This strip is the nose of a glider's left inner wing panel. It also joins the upper and lower nose sheeting, which form a closed box with the spar.

Let x run outboard from the wing's centre and y aft from the leading edge. At x = 0 the strip meets its opposite number on a face tilted 2.5° from upright. At x = 457 mm it meets the next panel on a face tilted 5°. Six ribs, each 2 mm thick, arrive at x = 65.3, 130.6 and so on, and end at y = 4. The sheets are 0.8 mm above and 0.6 mm below, and must finish flush. The nose section is blunt: 2.5 mm radius in front, and about 8 mm high at y = 5.

In a fast pull-up the wing's twist is about 0.5 N m, which puts some 0.3 N on each millimetre of the sheet joints. Expect knocks from grass and car doors. 150 a year.

The nose radius is too tight to wrap in sheet, so this part is solid. Cedar is light and takes a clean routed edge. The strip is sawn to length with its two joint bevels, then notched, rebated and shaped on the router.

It is 5 mm deep from front to back. A ledge 2 mm wide along the top and another along the bottom take the sheets, each cut 0.06 mm deeper than its sheet for glue. Over that width the joint sees 0.3 / 2 = 0.15 MPa, which is little for wood glue. A plain butt joint would offer only the sheet's 0.6 to 0.8 mm edge. Between the ledges a rear face about 6 mm high remains.

Six notches, 2.1 mm wide and 1 mm deep, locate the ribs. They are kept shallow so that the strip stays strong where it gets knocked.

The model, in CadQuery:

```python
"""Left inner leading edge."""

import math
import cadquery as cq

PANEL = 457  # each of the four panels, 18 inches
BAYS = 7
DIHEDRAL = 2.5
BREAK = 10
SECTION = [(40, 168, 0.3), (2.5, 52, 0.3), (8, 36, 0.3), (16, 22, 11)]  # radius, last slope and straight behind it, round the nose
UNDER = 180
LEADING_W = 5
LEADING_STOCK = 10
NOSE_TENON = 1
NOTCH_W = 2.1
SHEET_T = 0.8
LOWER_SHEET_T = 0.6
REBATE, REBATE_SLOPES, REBATE_GLUE = 2, (30, 172), 0.06  # the ledges on the leading edge that the sheeting laps
PITCH = PANEL / BAYS
RIB_XS = [PITCH * k for k in range(1, BAYS)]


def tan(angle):
    return math.tan(math.radians(angle))


def heading(slope):
    return cq.Vector(math.cos(math.radians(slope)), math.sin(math.radians(slope)))


def section_arcs():
    """Centre, radius, first and last slope of each arc."""
    arcs, point, slope = [], cq.Vector(0, 0), UNDER
    for radius, end, straight in SECTION:
        centre = point - heading(slope + 90) * radius
        arcs.append((centre, radius, slope, end))
        point, slope = centre + heading(end + 90) * radius + heading(end) * straight, end
    shift = cq.Vector(arcs[1][1] - arcs[1][0].x, 0)
    return [(centre + shift, radius, first, last) for centre, radius, first, last in arcs]


def on_skin(slope, off):
    """The point off outside the wood where the section has that slope."""
    return next(centre + heading(slope + 90) * (radius + off) for centre, radius, first, last in section_arcs() if last <= slope <= first)


def rebate_corners():
    """The inner corner of the upper and of the lower rebate."""
    floors = [(on_skin(slope, -sheet - REBATE_GLUE), slope) for slope, sheet in zip(REBATE_SLOPES, (SHEET_T, LOWER_SHEET_T))]
    return [point + heading(slope) * ((LEADING_W - REBATE - point.x) / heading(slope).x) for point, slope in floors]


# The nose of the section, along the panel
section = cq.Workplane("YZ", origin=(-10, 0, 0))
for k, (centre, radius, first, last) in enumerate(section_arcs()):
    start, middle, end = (centre + heading(s + 90) * radius for s in (first, (first + last) / 2, last))
    section = section.lineTo(start.x, start.y) if k else section.moveTo(start.x, start.y)
    section = section.threePointArc((middle.x, middle.y), (end.x, end.y))
edge = section.close().extrude(PANEL + 20)

# The back face and the panel's joint faces
low, high = -LEADING_STOCK, LEADING_STOCK
blank = (
    cq.Workplane("XZ", origin=(0, LEADING_W, 0))
    .polyline([
        (low * tan(DIHEDRAL), low),
        (PANEL - low * tan(BREAK / 2), low),
        (PANEL - high * tan(BREAK / 2), high),
        (high * tan(DIHEDRAL), high),
    ])
    .close()
    .extrude(LEADING_W + 1)
)
edge = edge.intersect(blank)

# Rebates for the sheeting
for corner, slope, out in zip(rebate_corners(), REBATE_SLOPES, (LEADING_STOCK, -LEADING_STOCK)):
    y, z = corner.x, corner.y
    rebate = (
        cq.Workplane("YZ", origin=(-10, 0, 0))
        .polyline([(y, z), (y + LEADING_W, z + LEADING_W * tan(slope)), (y + LEADING_W, z + out), (y, z + out)])
        .close()
        .extrude(PANEL + 20)
    )
    edge = edge.cut(rebate)

# Where each rib meets the strip
notches = (
    cq.Workplane("XY")
    .pushPoints([(x, LEADING_W) for x in RIB_XS])
    .box(NOTCH_W, 2 * NOSE_TENON, 2 * LEADING_STOCK)
)

result = edge.cut(notches)
```
